On top of a forklift's lifting ram sits a head that carries two chain sheaves and a hose sheave. Heights are from the ram's shoulder, widths from its axis (mm).

- Ram: 65 diameter; spigot 39.9 x 15 high, with an M12 thread 24 deep in its end.
- Chain sheaves: axes at height 36, centred ±57.5 to the sides. Each turns on a stub with a 24.9 x 15 spigot and a 48 shoulder, whose seat is 17.5 inside the sheave's centre. 18 kN down on each.
- Chain keepers: one M6 at each side of both sheaves, 24 off the axis and 66 above it.
- Hose sheave's yoke: base 70 x 50, seated at height 120, two M8 at ±17 across.
- The head must come off the ram for seal changes.
- 150 a year.

The stub seats fall at 57.5 − 17.5 = 40 mm, so the head is a block 80 mm wide and 120 mm high. I make it 70 mm the other way: that covers the ram and leaves 11 mm on each side of the stub's 48 mm shoulder for a weld. Bright S355 bar is sawn to length and only bored and tapped, which keeps milling short.

The two sheave loads balance across the ram, and stress in so deep a block is low. Interfaces set its size.

A 40 x 16 mm bore locates the ram's spigot, with 1 mm left above it so that the shoulder carries the load. One M12 x 100 screw holds the head. Its counterbore is 24 mm deep, which puts 19 mm of thread into the ram; at 12 mm deep only 7 mm would engage. The head also ends up below the yoke's seat. The side bores are 25 x 16 mm for the stubs.

The part in FreeCAD (millimetres):

```python
"""Cross head."""

import FreeCAD as App
import Part
from FreeCAD import Vector

CHAIN_KEEPERS, KEEPER_THREAD = [(-24, 66), (24, 66)], 12  # tubes 4 off the chain, half the height of the flanges
CROSS_HEAD, CROSS_HEAD_Z = (70, 80, 120), 1440
FREE_SHEAVE_Z = CROSS_HEAD_Z + 36
YOKE_SCREWS = [(0, -17), (0, 17)]
PITCH = {3: 0.5, 4: 0.7, 5: 0.8, 6: 1, 8: 1.25, 10: 1.5, 12: 1.75, 16: 2}
CLEAR = {3: 3.4, 4: 4.5, 5: 5.5, 6: 6.6, 8: 9, 10: 11, 12: 13.5, 16: 17.5}
UP, DOWN, NEAR = Vector(0, 0, 1), Vector(0, 0, -1), Vector(0, -1, 0)
SIDES = (-1, 1)


def bore(shape, d, start, way, depth):
    return shape.cut(Part.makeCylinder(d / 2, depth, start, way))


def tapped(shape, size, start, way, depth):
    """Blind threads, drilled three pitches deeper."""
    core, drilled = size - PITCH[size], depth + 3 * PITCH[size]
    shape = bore(shape, size, start, way, depth)
    shape = bore(shape, core, start, way, drilled)
    return shape.cut(Part.makeCone(core / 2, 0, 0.3 * core, start + way * drilled, way))


SPIGOT_D = 25
SPIGOT_L = 15
RAM_SPIGOT_D, RAM_SPIGOT_L, HEAD_SCREW_SINK, YOKE_THREAD = 40, 16, 24, 16

length, width, height = CROSS_HEAD
part = Part.makeBox(length, width, height, Vector(-length / 2, -width / 2, 0))
part = bore(part, RAM_SPIGOT_D, Vector(0, 0, 0), UP, RAM_SPIGOT_L)
part = bore(part, CLEAR[12], Vector(0, 0, 0), UP, height)
part = bore(part, 20, Vector(0, 0, height), DOWN, HEAD_SCREW_SINK)
sheave_z = FREE_SHEAVE_Z - CROSS_HEAD_Z
for side in SIDES:
    part = bore(part, SPIGOT_D, Vector(0, side * width / 2, sheave_z), NEAR * side, SPIGOT_L + 1)
    for x, z in CHAIN_KEEPERS:
        part = tapped(part, 6, Vector(x, side * width / 2, sheave_z + z), NEAR * side, KEEPER_THREAD)
for x, y in YOKE_SCREWS:
    part = tapped(part, 8, Vector(x, y, height), DOWN, YOKE_THREAD)

result = part
Part.show(result)
```
